Lint and hair would soon clog the paper filter in a robot vacuum's bin, so a coarse washable layer has to lie on top of it. Both sit in an open tray, 97.6 x 19.6 mm inside at its rim with corners of 1.8 mm radius, and the sides taper in by half a degree. Measured down from the rim, the paper filter's top lies at 5 mm. Two thin ribs of the bin's lid come down level with the rim near the tray's ends. Air flows downward, and none may pass along the edges. The layer must stay put when the bin is tipped out, and owners will rinse it and put it back many times. We need 100,000 a year.

Open-celled foam catches lint through its depth, lets air through with little loss, and can be rinsed and squeezed out. One flat block does the job, so it is die cut from sheet.

It is 5 mm thick and fills the room above the paper filter up to the rim. The lid's ribs then just meet it and keep it down.

At 99 x 21 mm it is larger than the tray by 0.7 mm on every side. This small squeeze closes the edges against dusty air and holds the block when the bin is tipped out, and a fingertip can still lift it. The 2.5 mm corners are the tray's 1.8 mm plus that 0.7 mm, so the squeeze is even all round.

CAD program (FreeCAD, mm):

```python
"""Sponge."""

import FreeCAD as App
import Part
from FreeCAD import Vector

FILTER_W = 100
FILTER_Y = (-87.5, -65.5)
SPONGE_T = 5


def centred(w, h, t, r=0, x=0, y=0):
    sheet = Part.makeBox(w, h, t, Vector(x - w / 2, y - h / 2, 0))
    if r:
        corners = [e for e in sheet.Edges if abs(e.BoundBox.ZLength - t) < 0.01]
        sheet = sheet.makeFillet(r, corners)
    return sheet


t = SPONGE_T
sheet = centred(FILTER_W - 1, FILTER_Y[1] - FILTER_Y[0] - 1, t, 2.5)

result = sheet
Part.show(result)
```
